Liquid sucked in at the wafer chuck of our spin coater must be caught before it reaches the vacuum valve. A trap on the outside of the cabinet's rear wall does this. Please design its head, with the air ways; a bowl screws in from below.

Heights are from the bowl's sealing face, sideways sizes from its axis. The bowl has an M36 × 1.5 neck 11 mm long, a 54 mm rim turned by hand, and a 40 × 2 mm O-ring on the rim. A dip tube on the axis has a 6 mm spigot, 5 mm long, and a 4 mm bore.

The wall has 18 mm holes at height 44 on the axis (from the spindle) and at height 23, 13 mm to each side (to valve and vacuum switch). All three connections are G1/8. The hose fittings are 11.8 mm round; the switch has a 24 mm square body that turns as it is screwed in. Two 4.5 mm holes lie at height 44, 19 mm to each side.

Inside is vacuum with traces of photoresist, PGMEA and isopropanol. 100 a year.

Every air way can be drilled straight from the back or from below, so the head is one milled block of 6061, 54 × 61 × 54 mm, without plugs or joints to leak. It stands the solvents bare.

Air enters at the top port, turns down a 4 mm passage and leaves through the dip tube. Two 4 mm risers start in the roof of the 15 mm deep pocket, 13 mm from the axis: one takes the air on to the valve, the other ends at the vacuum switch. Drops that leave the tube have to climb back up to reach them. The bowl's 11 mm neck ends 4 mm below that roof, so its rim always seals first.

The bowl's axis lies 34 mm from the wall. That leaves 7 mm behind the 54 mm rim, so it turns free of the wall.

The switch's corners sweep a radius of 17 mm, and the nearest fitting is 24.7 mm away with a radius of 5.9 mm, so it turns past with 1.8 mm to spare.

The O-ring's groove is 1.6 mm deep and squeezes the cord by 20%. Two M4 threads, 10 mm deep, take the screws from inside the cabinet.

The model, in CadQuery:

```python
"""Trap head. It hangs outside the rear wall. Air from the spindle comes down the middle; one riser leads on to the valve, the other to the vacuum switch."""

import math
import cadquery as cq

G18_D = 9.73
G18_PITCH = 0.907
G18_DEEP = 8
PITCH = {3: 0.5, 4: 0.7, 5: 0.8, 6: 1, G18_D: G18_PITCH, 36: 1.5}
TAP_DRILL = {d: round(d - pitch, 1) for d, pitch in PITCH.items()}
TRAP_L, TRAP_OUT, TRAP_H, TRAP_PORT_Z, TRAP_INLET_Z, TRAP_SCREWS, TRAP_THREAD = 54, 34, 54, 23, 44, 38, (4, 10)
TRAP_POCKET, TRAP_POCKET_THREAD, TRAP_RISERS, TRAP_PASSAGE_D = 15, 12, 26, 5
TRAP_W, TRAP_PASSAGE_L = TRAP_OUT + TRAP_L / 2, TRAP_OUT + TRAP_PASSAGE_D / 2
BOWL_THREAD = 36
BOWL_RING_BORE = 40
BOWL_GROOVE_W = 2.7
BOWL_GROOVE_DEEP = 1.6
DIP_BORE = 4
DIP_SEAT_D = 6
DIP_SEAT_DEEP = 6
TRAP_PORT_SPOTS = [(0, TRAP_INLET_Z), *[(side * TRAP_RISERS / 2, TRAP_PORT_Z) for side in (1, -1)]]  # spindle, valve, vacuum switch
TRAP_MOUNTS = [(side * TRAP_SCREWS / 2, TRAP_INLET_Z) for side in (-1, 1)]


def pair(across, at=(0, 0)):
    return [(at[0] + i * across / 2, at[1]) for i in (-1, 1)]


def blind_thread(d, deep):
    """Diameter of the tap drill, diameter and depth of the thread, and depth drilled."""
    return TAP_DRILL[d], d, deep, deep + math.ceil(3 * PITCH[d])


underside = cq.Workplane("XY").workplane(invert=True)
front = cq.Workplane("XZ", origin=(0, -TRAP_OUT, 0))

head = (
    cq.Workplane("XY", origin=(0, TRAP_W / 2 - TRAP_OUT, 0))
    .box(TRAP_L, TRAP_W, TRAP_H, centered=(True, True, False))
    .edges("|Z")
    .fillet(2)
)
head = (
    head.copyWorkplane(underside)
    .circle(BOWL_RING_BORE / 2 + BOWL_GROOVE_W)
    .circle(BOWL_RING_BORE / 2)
    .cutBlind(-BOWL_GROOVE_DEEP)
    .pushPoints([(0, 0)])
    .cboreHole(TAP_DRILL[BOWL_THREAD], BOWL_THREAD, TRAP_POCKET_THREAD, TRAP_POCKET)
    .pushPoints([(0, 0)])
    .cboreHole(DIP_BORE, DIP_SEAT_D, TRAP_POCKET + DIP_SEAT_DEEP, TRAP_INLET_Z)
    .pushPoints(pair(TRAP_RISERS))
    .hole(DIP_BORE, TRAP_PORT_Z)
)
head = (
    head.copyWorkplane(front)
    .pushPoints(TRAP_PORT_SPOTS)
    .cboreHole(*blind_thread(G18_D, G18_DEEP))
    .pushPoints(TRAP_PORT_SPOTS)
    .hole(TRAP_PASSAGE_D, TRAP_PASSAGE_L)
    .pushPoints(TRAP_MOUNTS)
    .cboreHole(*blind_thread(*TRAP_THREAD))
)

result = head
```
